A floor robot has a service door on each side. Each door hangs on a bought butt hinge, and this part carries the hinge's fixed leaf under the robot's base plate.

- Datum: the middle of the hinge leaf, on its screw line.
- The leaf is 120 mm tall and lies flat against the part. Two M5 screws sit 40 mm above and below the datum.
- The base plate is 4 mm mild steel. Its underside is 75 mm above the datum, and its side edge 8 mm outboard of the screw line.
- The hinge pin is 29 mm outboard; stay 5 mm clear of it.
- The door weighs about 1.1 kg, with its centre 170 mm and its far end 358 mm behind the hinge. Allow double for swinging.
- Indoor use; 800 a year.

The door's weight tries to bend the post where it hangs from the base plate: 2 × 1.1 × 9.81 × 0.17 = 3.7 N m. I use a flat rectangle of 8 mm S235 steel, laser cut, and weld its top edge to the plate. No fold is needed.

It is 38 mm wide, centred on the screws, so 27 mm of it lies under the plate. That section has a modulus of 27 × 8²/6 = 288 mm³ and sees 13 MPa. Pressing down on a door that is just ajar is another matter, and it sets the thickness. A hand that leans on the far end easily gives 100 N. With the door's own weight that makes 38 N m and 130 MPa, against the steel's 235 MPa. A 4 mm post would come close to yield at about 40 N; at 100 N it would see 520 MPa, over twice what the steel bears, and bend for good.

The height of 135 mm runs from the plate to the leaf's lower end, so the leaf is backed over its full height. Two holes, drilled 4.2 mm and tapped M5 through the full 8 mm, take the screws without nuts.

The model, in CadQuery, shows the tapped holes at the thread's full 5 mm:

```python
"""Door post."""

import cadquery as cq

WALL = 3                                # formed ABS covers
BASE_Z = 257
PLATE = 4                               # base plate
THICK = 8                               # the post; at 4 a hand on the open door would bend it for good
FACE = 4                                # z of the face that carries the leaf; the post lies behind it
THREAD = 5                              # tapped M5, drawn at the thread's full diameter
BED = BASE_Z - WALL                     # top of the base plate
BED_LOW = BED - PLATE
HINGE_Z = 175
HINGE_L = 120
SIDES = (1, -1)                         # left, right

post = (
    cq.Workplane("XY", origin=(0, 0, FACE - THICK))
    .center(0, (BED_LOW - HINGE_Z - HINGE_L / 2) / 2)
    .rect(38, BED_LOW - HINGE_Z + HINGE_L / 2)
    .extrude(THICK)
    .faces(">Z")
    .workplane(origin=(0, 0, FACE))
    .pushPoints([(0, v * 40) for v in SIDES])
    .hole(THREAD)
)

result = post
```
